This beam carries the lower rollers in one track frame of a rubber-tracked pump vehicle.

Measure x from the track's middle, y rearward and z from the ground.
- End plates close it at y = 175 and y = 1,530.
- Two box tubes, 140 wide, are welded on top at z = 228. Against their inner side stand 25 mm pads, from y = 190 to 450 and from 1,120 to 1,380.
- Brackets for an upper roller stand against its sides at x = ±110.
- Four rollers, 140 across and 170 wide, turn below it at z = 116 and y = 350, 705, 1,060 and 1,415. Their fixed axles are 204 long, tapped M16 at both ends.
- The track's guide horns pass at up to z = 76.

On a kerb one roller may take the whole load of its track: 44 kN with shock. Silt packs in above the rollers and has to be hosed out. 80 a year.

The axles are 204 long and the brackets stand 220 apart, which leaves 8 mm for each side wall. An inverted channel folded from one 8 mm laser-cut blank of S235 gives both walls and a flat top for the box tubes.

The walls end at z = 122 so that the gaps between the rollers stay open to the side. Only at the axles do tabs reach down to z = 94, with 17.5 mm holes for the M16 bolts. Kerb load pushes the axle up into the full wall: if the clamping slips, 22 kN on 16 × 8 mm is 172 MPa. The 13 mm below each hole carries only the hanging roller.

There is 34 mm between roller and beam. Eight slots of 70 × 14 through the top, two at each roller, let a hose reach the silt. The front pad covers one slot; that roller is cleaned through the other. They end 9 mm short of the bends. That is little more than the plate's thickness, so folding pulls them somewhat out of shape, which does no harm where only a jet of water has to pass.

The model, in CadQuery:

```python
"""Roller beam."""

import cadquery as cq

CLEAR = {3: 3.4, 4: 4.5, 5: 5.5, 6: 6.6, 8: 9, 10: 11, 12: 13.5, 16: 17.5, 20: 22}  # ISO 273 medium
BAND = 24
LUG_HEIGHT = 22
RUN_Z = BAND + LUG_HEIGHT  # the track's inner face on the ground
ROLLER_R, ROLLER_PITCH = 70, 355
ROLLER_Z = RUN_Z + ROLLER_R
ROLLERS = [(350 + ROLLER_PITCH * k, ROLLER_Z) for k in range(4)]
BEAM_HALF, BEAM_TOP, BEAM_EDGE, BEAM_Y, FRAME_T = 110, 228, 122, (175, 1530), 8
BEND_R = 10  # inside the folds
TAB_HALF, TAB_Z, MUD_SLOT, MUD_SLOT_X = (118, 102), ROLLER_Z - 22, (70, 14), 76  # the slots lie clear of the bends


def block(half, z0, z1):
    """A block as long as the beam."""
    return cq.Workplane("XY", origin=(0, BEAM_Y[0], z0)).box(
        2 * half, BEAM_Y[1] - BEAM_Y[0], z1 - z0, centered=(True, False, False)
    )


# the folded sheet
inside = block(BEAM_HALF - FRAME_T, TAB_Z, BEAM_TOP - FRAME_T).edges("|Y and >Z").fillet(BEND_R)
beam = block(BEAM_HALF, TAB_Z, BEAM_TOP).edges("|Y and >Z").fillet(BEND_R + FRAME_T).cut(inside)

edge = block(BEAM_HALF, 0, BEAM_EDGE)
for y, _ in ROLLERS:  # tabs for the axles
    tab = (
        cq.Workplane("YZ")
        .polyline([
            (y - TAB_HALF[0], BEAM_EDGE),
            (y - TAB_HALF[1], TAB_Z),
            (y + TAB_HALF[1], TAB_Z),
            (y + TAB_HALF[0], BEAM_EDGE),
        ])
        .close()
        .extrude(BEAM_HALF, both=True)
    )
    edge = edge.cut(tab)
beam = beam.cut(edge)

axle_holes = cq.Workplane("YZ").pushPoints(ROLLERS).circle(CLEAR[16] / 2).extrude(BEAM_HALF, both=True)
beam = beam.cut(axle_holes)

# the rollers are hosed down through these
mud_slots = (
    cq.Workplane("XY", origin=(0, 0, BEAM_TOP))
    .pushPoints([(x, y) for x in (MUD_SLOT_X, -MUD_SLOT_X) for y, _ in ROLLERS])
    .slot2D(*MUD_SLOT, angle=90)
    .extrude(-FRAME_T)
)
beam = beam.cut(mud_slots)

result = beam
```
